We need the casing of a close-coupled heating pump, 3,000 a year. It gathers the impeller's water and carries the 52 kg unit. In mm, x runs forward along the shaft from below the outlet's centre; heights are from the shaft.

- Inlet: 3 in Class 125 flange, face at x = 100
- Outlet: 2 1/2 in Class 125, facing up at height 208
- Floor: height −160; M12 bolts at x = −30.5 and 39.5, 214 apart across
- Impeller: 155 across, x = −16.5 to 10, then a neck 89 across that runs in the wear ring to x = 32; eye 79; 1,750 rpm, clockwise from behind
- Wear ring: 98.08 outside, x = 22 to 33.5
- Bracket: flat at x = −36, eight 3/8-16 screws on 190, from 22.5° off the top
- Cover: 164.94 plug reaching x = −18.5; its O-ring is 166.2 outside

Add 1/4 NPT gauge ports at inlet and outlet, and a low drain. Water is 5 to 105 °C at 12 bar, tested at 18. The pipes stay connected when the motor leaves rearward.

Two flanges, two feet and a spiral waterway in one pressure-tight piece call for a cored sand casting, in grey iron. The mould parts across the shaft at x = 4.5, and the feet thin away from there. The ribs don't yet: their sides are drawn parallel to the pattern's draw and would tear the sand. Before the pattern is made they need the feet's draft of 1.1° a side, added toward the parting. The inlet flange overhangs its neck, so a separate ring-shaped core must form the gap behind it.

The volute widens from the top, down the left side as seen from the inlet, and up the right. A swan neck then leads the water back to the centre line, where the outlet is fixed. The wall is about 8 mm on the left and grows to 17 mm on the right, where pressure has the widest span. The tongue ends in a nose of 9 mm radius, blended into both walls, because it is the most stressed place.

At 18 bar the 165 mm bore pushes with 21,380 mm² × 1.8 MPa = 38.5 kN, or 4.8 kN a screw. The screws enter bosses 22 mm across, tapped 16.5 mm deep. The bore's mouth opens to 166.4 mm, so the O-ring enters without being cut.

The model, in FreeCAD:

```python
"""Casing."""

import FreeCAD as App
import Part
from FreeCAD import Vector
from math import copysign, cos, dist, radians, sin, tan

UNC_38 = (9.525, 1.588)
NPT_14 = (13.616, 1.411)
NPT_DRILL = 11.113    # 7/16 in, the standard's drill for the taper tap
AXIS_Z = 160
INLET_X, INLET_D, INLET_RIM, INLET_PCD, INLET_T = 100, 76.2, 190.5, 152.4, 22    # ASME B16.1 Class 125, 3 in
OUTLET_Z, OUTLET_D, OUTLET_RIM, OUTLET_PCD, OUTLET_T = 208, 63.5, 177.8, 139.7, 19.4    # ASME B16.1 Class 125, 2 1/2 in
FLANGE_HOLE, QUARTERS = 19.05, (45, 135, 225, 315)
CASE_FACE, RING_R, RING_L, BEAD_X, BEAD_W, POCKET_X = -36, 94, 31, 35, 9, 28
CHAMBER_D, CHAMBER_BACK, CHAMBER_FRONT, CHAMBER_CORNER, CHAMBER_LEAD = 165, -11, 13.5, 9, (2, 0.7)
CASE_SCREWS = 8
CASE_PCD = 190
CASE_BOSS_D = 22
CASE_TAP = 16.5
CASE_ANGLES = [(k + 0.5) * 360 / CASE_SCREWS for k in range(CASE_SCREWS)]
RIB_T, RIB_EDGE, NECK_RIB_R, BLEND, RING_BLEND, DRAFT, ARROW_H = 8, 3, 59, 5, 2.5, 1.1, 1.5
VOLUTE_X, VOLUTE_ROOT, THROAT_ANGLE = 4.5, 78, 330    # the mould parts at VOLUTE_X
VOLUTE = [(0, 89, 107, 23, 4.5), (30, 89, 109.5, 26, 4.5), (60, 89, 111.5, 26, 4.5), (90, 90, 113.5, 26.5, 4.5), (120, 92, 116.5, 27, 4.5),
          (150, 95, 120.5, 27.5, 4.5), (180, 98, 129, 31.5, 3), (210, 101, 137, 33, 2.5), (240, 103, 142, 33, 2.5),
          (270, 105, 143, 33, 2.5), (300, 107, 139.5, 32, 1.5), (329, 111, 143, 32, 2)]
WATERWAY_ROOT = 60
WATERWAY = [(-16, 72, 81.5, 13, 1, 2), (4, 73, 85.5, 14.5, 1, 2), (28, 79, 92.5, 15, 2, 2.1), (58, 86, 100, 16, 3.5, 2.2),
            (88, 89, 105, 17.5, 4.5, 2.3), (118, 91, 108.5, 18.5, 4.5, 2.3), (148, 94, 112.5, 19, 4.5, 2.3), (178, 97, 117, 19.5, 4.5, 2.3),
            (208, 100, 121, 20, 4.5, 2.3), (238, 102, 124.5, 20, 4.5, 2.3), (268, 104, 127.5, 20.5, 4.5, 2.3), (298, 107, 130, 20.5, 4.5, 2.3),
            (328, 111, 134.5, 21, 4.5, 2.3)]
TONGUE_AT, TONGUE_R, TONGUE_X, TONGUE_BLEND = (5, 95), 9, (CHAMBER_BACK - 0.5, 19), 14
NECK = [((38.5, 68), (70, 123.5), 2, 32, 2.3), ((11, 69), (58.5, 133.5), 1.5, 32, 2.2), ((-27, 75), (49, 145), 1.5, 32.5, 2.3),
        ((-33, 116), (43, 160), 2.5, 33.5, 2.3), ((-34.5, 157), (40, 179), 1.5, 36.5, 2.1), ((-39.5, 198), (39.5, 198), 0, 39.5, 2)]
DIFFUSER = [((42, 62), (74.5, 110.5), 4.5, 19.5, 2.2), ((21, 84), (55, 124), 3, 21.5, 2.3), ((-6, 105), (42, 139), 3, 22, 2.3),
            ((-21, 127), (36, 156), 3, 24.5, 2.1), ((-27, 159), (31.5, 175), 1.5, 28.5, 2), ((-30, 192), (30, 192), 0, 30, 2)]
RIB_TOP = OUTLET_Z - OUTLET_T + 5
SIDE_RIB = [(-20, 88, 4), (-20, RIB_TOP, 4), (-46, RIB_TOP, 4), (-38.5, 124, 40), (-57, 84, 4)]
FRONT_RIB = [(10, 74, 4), (10, RIB_TOP, 4), (48, RIB_TOP, 4), (46, 156, 40), (33, 74, 4)]
BACK_RIB = [(-25, 80, 4), (-32, 114, 40), (-45, 145, 40), (-46, RIB_TOP, 4), (-10, RIB_TOP, 4), (-10, 80, 4)]
NEAR_HOOP = [(-27, 72, 4), (-27, 107.5, 5), (4, 119.5, 35), (25, 111, 18), (34, 96, 14), (30, 72, 4)]
FAR_HOOP = [(-30, 72, 4), (-34, 137, 26), (4, 152.5, 28), (39, 138, 26), (38.5, 100, 20), (27, 72, 4)]
NOZZLE_RIBS, NOZZLE_BLEND = (0, 90), 6.5
HAUNCH, HAUNCH_KNEE = (173, 277), (39, 63, 28)
FLUSH_BOSS = (45, CASE_PCD - 6)    # angle and circle
ARROW = [(114, 323), (105, 314), (111.5, 314), (111.5, 301), (116.5, 301), (116.5, 314), (123, 314)]    # radius, angle
FOOT_X, FOOT_L, FOOT_IN, FOOT_OUT, FOOT_T = VOLUTE_X, 123, 57, 134, 13
FOOT_HOLE, FOOT_HOLES = 14, (70, 214)
WEB_Y, WEB_T, WEB_LEAN, GUSSET_T = 71.5, 10, 21.5, 12
OUTLET_BOSS_D = 32
DRAIN_BOSS_D = 25
INLET_BOSS_D = 27
PORT_TAP = 11
OUTLET_TAP, DRAIN, INLET_TAP = (50, 174), (44, -111), (81, 98)    # (x, z), (x, z), (x, y)
EYE_D = 79
WEAR_RING_D = 98
WEAR_RING_X = 22
WEAR_RING_L = 11.5
O, X, Y, Z = Vector(0, 0, 0), Vector(1, 0, 0), Vector(0, 1, 0), Vector(0, 0, 1)


def frame(origin, x_dir, z_dir):
    """The placement with its own x and z along these directions."""
    return App.Placement(origin, App.Rotation(x_dir, z_dir.cross(x_dir), z_dir, "ZXY"))


XY = App.Placement()
XZ = frame(O, X, Vector(0, -1, 0))


def across(x, way=1):
    """The plane square to the shaft at x; its own x points up."""
    return frame(Vector(x, 0, 0), Z, Vector(way, 0, 0))


def outward(angle, r=0, x=0):
    """The plane that looks away from the shaft at this angle and radius."""
    way = Vector(0, -sin(radians(angle)), cos(radians(angle)))
    return frame(way * r + Vector(x, 0, 0), X, way)


def meridian(angle):
    """The plane through the shaft at this angle; points on it are (x, radius)."""
    return frame(O, X, Vector(0, -cos(radians(angle)), -sin(radians(angle))))


SEAM = meridian(200)    # the two cuts that shape the waterway's sides are revolved from here


def on_circle(x, pcd, angles, way=1):
    """Places on a bolt circle round the shaft, looking along it."""
    return [frame(outward(a, pcd / 2, x).Base, Z, Vector(way, 0, 0)) for a in angles]


def polar(r, angle):
    return r * cos(radians(angle)), r * sin(radians(angle))


def clean(shape):
    """Merges the faces and edges that lie on the same geometry."""
    unify = Part.ShapeUpgrade.UnifySameDomain(shape, True, True, True)
    unify.build()
    return unify.shape()


def outline(points, plane=XY):
    """A face through (u, v) corners; a third number rounds that corner."""
    corners = [Vector(p[0], p[1], 0) for p in points]
    count = len(points)
    spans = []
    for k, corner in enumerate(corners):
        if len(points[k]) == 3:
            radius = points[k][2]
            back = (corners[k - 1] - corner).normalize()
            ahead = (corners[(k + 1) % count] - corner).normalize()
            half = back.getAngle(ahead) / 2
            trim = radius / tan(half)
            middle = corner + (back + ahead).normalize() * (radius / sin(half) - radius)
            spans.append((corner + back * trim, middle, corner + ahead * trim))
        else:
            spans.append((corner, None, corner))
    edges = []
    for k, (start, middle, end) in enumerate(spans):
        if middle is not None:
            edges.append(Part.Arc(start, middle, end).toShape())
        edges.append(Part.LineSegment(end, spans[(k + 1) % count][0]).toShape())
    return Part.Face(Part.Wire(edges)).transformed(plane.toMatrix())


def prism(points, thickness, plane=XY):
    """An extruded outline, centred on its plane."""
    face = outline(points).translated(Vector(0, 0, -thickness / 2))
    return face.extrude(Vector(0, 0, thickness)).transformed(plane.toMatrix())


def turned(points, plane, angle=360):
    """An outline revolved round the shaft."""
    return outline(points, plane).revolve(O, X, angle)


def slab(points, plane, thickness, edge):
    """A cast rib or web, centred on its plane, with rounded edges."""
    rib = prism(points, thickness)
    rib = rib.makeFillet(edge, [e for e in rib.Edges if e.BoundBox.ZLength < 0.01])
    return rib.transformed(plane.toMatrix())


def crowned(low, high, plane, reach=120):
    """A bar across the mould's parting (u = 0), from v = low to high there, which thins both ways by the draft."""
    fall = reach * tan(radians(DRAFT))
    return prism([(-reach, low + fall), (0, low, 200), (reach, low + fall), (reach, high - fall), (0, high, 200), (-reach, high - fall)],
                 400, plane)


def blend(casting, shape, radius):
    """Adds shape to the casting, with a fillet round its root."""
    whole = clean(casting.fuse(shape))
    old = [(e, e.BoundBox) for e in casting.Edges + shape.Edges if not e.Degenerated]
    for _, box in old:
        box.enlarge(0.01)

    def is_old(point):
        return any(box.isInside(point) and e.distToShape(Part.Vertex(point))[0] < 0.001 for e, box in old)

    root = []
    for e in whole.Edges:
        if e.Degenerated:
            continue
        first, last = e.ParameterRange
        if not all(is_old(e.valueAt(first + t * (last - first))) for t in (0.3, 0.7)):
            root.append(e)
    return clean(whole.makeFillet(radius, root))


def pad(length, width, height, draft, corner):
    """A boss that stands on z = 0 and narrows by the draft, with rounded corners."""
    fall = height * tan(radians(draft))
    u, v = length / 2, width / 2
    block = Part.makeWedge(-u, 0, -v, fall - v, fall - u, u, height, v, v - fall, u - fall).rotated(O, X, 90)
    return block.makeFillet(corner, [e for e in block.Edges if e.BoundBox.ZLength > height / 2])


def drilled(d, depth):
    """A blind hole down -Z, with the drill's point."""
    return outline([(0, 0), (d / 2, 0), (d / 2, -depth), (0, -depth - 0.3 * d)], XZ).revolve(O, Z, 360)


def tapped(thread, depth, drill_depth=None, drill_d=None):
    """A tapped hole down -Z; the core drill goes 1.5 pitches further, or to drill_depth."""
    d, pitch = thread
    core = drilled(drill_d or round(d - pitch, 1), drill_depth or depth + 1.5 * pitch)
    return clean(core.fuse(Part.makeCylinder(d / 2, depth, Vector(0, 0, -depth))))


OUTLET_TAP_PLANE = frame(Vector(OUTLET_TAP[0], 0, OUTLET_TAP[1]), Z, X)
DRAIN_PLANE = frame(Vector(DRAIN[0], 0, DRAIN[1]), Z, X)
INLET_TAP_PLANE = outward(270, INLET_TAP[1], INLET_TAP[0])
PORTS = [(OUTLET_TAP_PLANE, 26), (DRAIN_PLANE, 35), (INLET_TAP_PLANE, 64)]    # each with the depth of its hole


def port_boss(plane, d, length):
    boss = Part.makeCone(d / 2 + length * tan(radians(DRAFT)), d / 2, length, Vector(0, 0, -length))
    return boss.transformed(plane.toMatrix())


def oval(inner, outer, widest, x, half, fullness):
    """A section of the volute or neck from the point inner to the point outer (y, z), widest at that distance from inner."""
    start, span = Vector(x, *inner), Vector(x, *outer) - Vector(x, *inner)
    points = []
    for k in range(16):
        c, s = (copysign(abs(round(f(radians(22.5 * k)), 9)) ** (2 / fullness), f(radians(22.5 * k))) for f in (cos, sin))
        reach = widest + c * (span.Length - widest if c > 0 else widest)
        points.append(start + span * (reach / span.Length) - Vector(half * s, 0, 0))
    points = points[8:] + points[:8]
    curve = Part.BSplineCurve()
    curve.interpolate(Points=points, PeriodicFlag=True, Parameters=[float(k) for k in range(17)])
    return Part.Wire([curve.toShape()])


def spiral_section(angle, root, widest, crest, half, x, fullness=2.3):
    inner, outer = (tuple(outward(angle, r).Base)[1:] for r in (root, crest))
    return oval(inner, outer, widest - root, x, half, fullness)


def spiral(rows, root):
    return Part.makeLoft([spiral_section(angle, root, *sizes) for angle, *sizes in rows], True, False, False, 8)


def swan_neck(rows):
    return Part.makeLoft([oval(inner, outer, dist(inner, outer) / 2, *rest) for inner, outer, *rest in rows], True, False, False, 8)


def casing_waterway():
    """The room that the casing's core forms: inlet, impeller chamber, volute and diffuser."""
    water = clean(spiral(WATERWAY, WATERWAY_ROOT).fuse(swan_neck(DIFFUSER)))
    # the tongue ties the front wall to the back: it ends in a thick round nose that is blended into both
    nose, (back, front), reach = outward(*TONGUE_AT).Base, TONGUE_X, 62
    before = outline([(back, TONGUE_R, TONGUE_BLEND), (front, TONGUE_R, TONGUE_BLEND), (front - 1, reach, 6), (back - 0.5, reach, 6)],
                     meridian(TONGUE_AT[0] + 176))
    water = clean(water.fuse(before.translated(nose).revolve(nose, X, 150)))
    # the ring that carries the screws, and the thick front wall, run out into the volute's sides
    water = clean(water.cut(turned([(CASE_FACE, 10), (CHAMBER_BACK, 10), (CHAMBER_BACK, 100, 10), (CASE_FACE, 135)], SEAM)))
    water = clean(water.cut(turned([(CHAMBER_FRONT - 8, 10), (CHAMBER_FRONT - 8, 56), (CHAMBER_FRONT + 16, 108), (CHAMBER_FRONT + 16, 10)],
                                   SEAM)))
    seat_end = WEAR_RING_X + WEAR_RING_L
    chamber = turned([(CASE_FACE, 0), (CASE_FACE, CHAMBER_D / 2), (CHAMBER_FRONT, CHAMBER_D / 2, CHAMBER_CORNER), (CHAMBER_FRONT + 1.5, 57, 6),
                      (WEAR_RING_X, 52), (WEAR_RING_X, WEAR_RING_D / 2), (seat_end, WEAR_RING_D / 2), (seat_end, EYE_D / 2),
                      (INLET_X - INLET_T, INLET_D / 2), (INLET_X, INLET_D / 2), (INLET_X, 0)], XY)
    water = clean(water.fuse(chamber))
    return clean(water.fuse(Part.makeCylinder(OUTLET_D / 2, OUTLET_T, Vector(0, 0, OUTLET_Z - OUTLET_T))))


def casing_foot():
    """The foot on -Y: leaning web, gusset and sole."""
    top, half, width = FOOT_T - AXIS_Z, FOOT_L / 2, FOOT_OUT - FOOT_IN
    lean = Vector(0, sin(radians(WEB_LEAN)), cos(radians(WEB_LEAN)))
    square = Vector(0, -lean.z, lean.y)
    web_plane = frame(Vector(FOOT_X, -WEB_Y, top) - square * (WEB_T / 2), X, square)
    gusset = [(-FOOT_OUT - 3, top - 9, 2.5), (2 - WEB_Y, top - 9, 2.5), (-50, -94, 4), (-52, -78, 4), (-88, -58, 4)]
    sole_at = Vector(FOOT_X, -(FOOT_IN + FOOT_OUT) / 2, -AXIS_Z)

    web = prism([(-half - 3, -8, 3.5), (half + 3, -8, 3.5), (25, 73, 4), (-22, 73, 4)], 2 * WEB_T)
    web = web.common(crowned(-WEB_T / 2 - 0.6, WEB_T / 2 + 0.6, XZ))
    web = web.makeFillet(RIB_EDGE, [e for e in web.Edges
                                    if e.BoundBox.ZLength < 2 and not (e.BoundBox.XLength < 0.01 and e.Length > 20)])

    sole = Part.makeBox(FOOT_L + 44, width + 44, 2 * FOOT_T, Vector(-(FOOT_L + 44) / 2, -(width + 44) / 2, 0))
    sole = sole.common(crowned(-FOOT_T, FOOT_T + 0.6, XZ))

    plan = Part.makeBox(FOOT_L, 2 * width, 2 * (FOOT_T + 8), Vector(-half, -width, -FOOT_T - 8))
    plan = plan.common(crowned(-width / 2 - 0.6, width / 2 + 0.6, XY))
    plan = plan.makeFillet(4, [e for e in plan.Edges if e.BoundBox.ZLength > 1 and abs(e.CenterOfMass.x) > half - 1])

    trim = Part.makeBox(FOOT_L + 100, width + 100, FOOT_T + 8, Vector(-(FOOT_L + 100) / 2, -(width + 100) / 2, 0))
    trim = trim.cut(plan)

    foot = web.transformed(web_plane.toMatrix())
    foot = blend(foot, slab(gusset, frame(Vector(FOOT_X + 1, 0, 0), Y, X), GUSSET_T, 2), BLEND)
    foot = blend(foot, sole.translated(sole_at), 4)
    foot = clean(foot.cut(trim.translated(sole_at)))
    sides = [f for f in foot.Faces if f.BoundBox.ZMin < 0.1 - AXIS_Z < f.BoundBox.ZMax]
    return clean(foot.makeFillet(2, [e for f in sides for e in f.Edges if min(v.Z for v in e.Vertexes) > top - 1]))


def casing_nozzle():
    """Bead, front wall, inlet nozzle with its ribs and haunch, and inlet flange."""
    back = INLET_X - INLET_T
    wall = [(-12, 0), (-12, RING_R), (BEAD_X, RING_R, 5), (BEAD_X, RING_R - BEAD_W, 4), (POCKET_X, RING_R - BEAD_W - 4, 8), (POCKET_X, 66, 12),
            (39, 56.5, 20), (57, 48.5, 30), (back, 47, 8), (back, INLET_RIM / 2, 2), (INLET_X, INLET_RIM / 2, 0.8), (INLET_X, 0)]
    rib = [(10, RING_R - 3, 4), (BEAD_X - 1, RING_R - 3, 4), (BEAD_X - 1.5, NECK_RIB_R + 1.5, 11), (back + 6, NECK_RIB_R - 2, 4),
           (back + 6, 40, 4), (10, 40, 4)]
    haunch = turned([rib[0], (BEAD_X - 2, RING_R - 3, 4), HAUNCH_KNEE, *rib[3:]], meridian(HAUNCH[0]), HAUNCH[1] - HAUNCH[0])
    ends = [f for f in haunch.Faces if type(f.Surface) is Part.Plane and abs(f.Surface.Axis.x) < 0.5]
    haunch = haunch.makeFillet(RIB_EDGE, [e for f in ends for e in f.Edges])

    nozzle = turned(wall, meridian(135))
    for angle in NOZZLE_RIBS:
        nozzle = blend(nozzle, slab(rib, meridian(angle), RIB_T, RIB_EDGE), NOZZLE_BLEND)
    nozzle = blend(nozzle, haunch, NOZZLE_BLEND)
    return blend(nozzle, port_boss(INLET_TAP_PLANE, INLET_BOSS_D, 56), 2)


def throat_hoop():
    """The hoop where the volute turns into the neck."""
    _, widest, crest, half, x = VOLUTE[-1]
    section = Part.Face(spiral_section(THROAT_ANGLE, VOLUTE_ROOT - 4, widest, crest + 3.5, half + 3.5, x))
    way = meridian(THROAT_ANGLE).Rotation.multVec(Z) * (RIB_T / 2)
    hoop = clean(section.extrude(way).fuse(section.extrude(way * -1)))
    return hoop.makeFillet(RIB_EDGE, [e for f in hoop.Faces if type(f.Surface) is Part.Plane for e in f.Edges])


def outlet_flange():
    flange = Part.makeCylinder(OUTLET_RIM / 2, 2 * OUTLET_T, Vector(0, 0, OUTLET_Z - 2 * OUTLET_T)).rotated(O, Z, 45)
    flange = flange.common(crowned(-OUTLET_T, OUTLET_T, frame(Vector(VOLUTE_X, 0, OUTLET_Z), X, Vector(0, -1, 0))))
    flange = flange.makeFillet(2, [e for e in flange.Edges if type(e.Curve) is not Part.Line and e.CenterOfMass.z < OUTLET_Z - 1])
    return flange.makeFillet(0.8, [e for e in flange.Edges if e.CenterOfMass.z > OUTLET_Z - 0.01])


def casing_volute():
    """Volute and swan neck with their ribs, the two feet and the outlet flange."""
    volute = spiral(VOLUTE, VOLUTE_ROOT)
    volute = blend(volute, swan_neck(NECK), 12)
    volute = blend(volute, slab(SIDE_RIB, frame(Vector(3, 0, 0), Y, X), RIB_T + 2, 2), 4)
    volute = blend(volute, slab(FRONT_RIB, meridian(0), RIB_T - 0.5, RIB_EDGE), 7)
    volute = blend(volute, slab(BACK_RIB, meridian(0), RIB_T, RIB_EDGE), BLEND)
    for hoop, angle in ((NEAR_HOOP, 90), (FAR_HOOP, 270)):
        volute = blend(volute, slab(hoop, meridian(angle), RIB_T + 1, RIB_EDGE), BLEND)
    near_foot = casing_foot()
    for foot in (near_foot, near_foot.mirror(O, Y)):
        volute = blend(volute, foot, BLEND)
    volute = blend(volute, outlet_flange(), 3.5)
    # the gauge tap's boss hangs from the flange
    boss = pad(OUTLET_BOSS_D + 10, OUTLET_BOSS_D, 26, DRAFT, OUTLET_BOSS_D / 2 - 1.5)
    volute = blend(volute, boss.translated(Vector(5, 0, -26)).transformed(OUTLET_TAP_PLANE.toMatrix()), 3)
    return blend(volute, throat_hoop(), 4)


def screw_ring():
    """The casing's joint face: a ring with bosses for the casing screws, and a blank one for a flush line."""
    grow = RING_L * tan(radians(DRAFT + 0.4))
    ring = Part.makeCone(RING_R + 0.8, RING_R + 0.8 + grow, RING_L).rotated(O, Z, CASE_ANGLES[0])
    ring = ring.transformed(across(CASE_FACE).toMatrix())
    bosses = []
    for angle, pcd in [*[(a, CASE_PCD) for a in CASE_ANGLES], FLUSH_BOSS]:
        boss = Part.makeCone(CASE_BOSS_D / 2, CASE_BOSS_D / 2 + grow, RING_L).rotated(O, Z, angle + 180)
        bosses.append(boss.transformed(on_circle(CASE_FACE, pcd, [angle])[0].toMatrix()))
    ring = clean(ring.multiFuse(bosses))
    return clean(ring.makeFillet(BLEND, [e for e in ring.Edges if e.BoundBox.XLength > RING_L - 1]))


def cast_arrow():
    """In low relief on the volute; it shows which way the impeller turns."""
    arrow = outline([polar(r, a) for r, a in ARROW], across(BEAD_X + ARROW_H)).extrude(Vector(-12, 0, 0))
    return arrow.common(spiral(VOLUTE, VOLUTE_ROOT).translated(Vector(ARROW_H, 0, 0)))


def casing_body():
    """The casing's outside, solid."""
    drum = clean(casing_nozzle().fuse(screw_ring()))
    body = blend(casing_volute(), drum, RING_BLEND)
    body = blend(body, port_boss(DRAIN_PLANE, DRAIN_BOSS_D, 34), 2)
    return clean(body.fuse(cast_arrow()))


def casing_holes():
    """All that is drilled and tapped in the casing, and the lead-in for the cover's O-ring."""
    lead = Part.makeCone(CHAMBER_D / 2 + CHAMBER_LEAD[1], CHAMBER_D / 2 - CHAMBER_LEAD[1], 2 * CHAMBER_LEAD[0])
    holes = [lead.transformed(across(CASE_FACE).toMatrix())]
    for place in on_circle(INLET_X, INLET_PCD, QUARTERS):
        holes.append(Part.makeCylinder(FLANGE_HOLE / 2, INLET_T, Vector(0, 0, -INLET_T)).transformed(place.toMatrix()))
    for angle in QUARTERS:
        x, y = polar(OUTLET_PCD / 2, angle)
        holes.append(Part.makeCylinder(FLANGE_HOLE / 2, OUTLET_T + 1, Vector(x, y, OUTLET_Z - OUTLET_T - 1)))
    for x in (-FOOT_HOLES[0] / 2, FOOT_HOLES[0] / 2):
        for y in (-FOOT_HOLES[1] / 2, FOOT_HOLES[1] / 2):
            holes.append(Part.makeCylinder(FOOT_HOLE / 2, FOOT_T + 1, Vector(FOOT_X + x, y, -AXIS_Z)))
    for place in on_circle(CASE_FACE, CASE_PCD, CASE_ANGLES, -1):
        holes.append(tapped(UNC_38, CASE_TAP).transformed(place.toMatrix()))
    for plane, depth in PORTS:    # the two gauge taps and the drain
        holes.append(tapped(NPT_14, PORT_TAP, depth, NPT_DRILL).transformed(plane.toMatrix()))
    return holes


casing = casing_body().cut([casing_waterway(), *casing_holes()])

result = clean(casing)
Part.show(result)
```
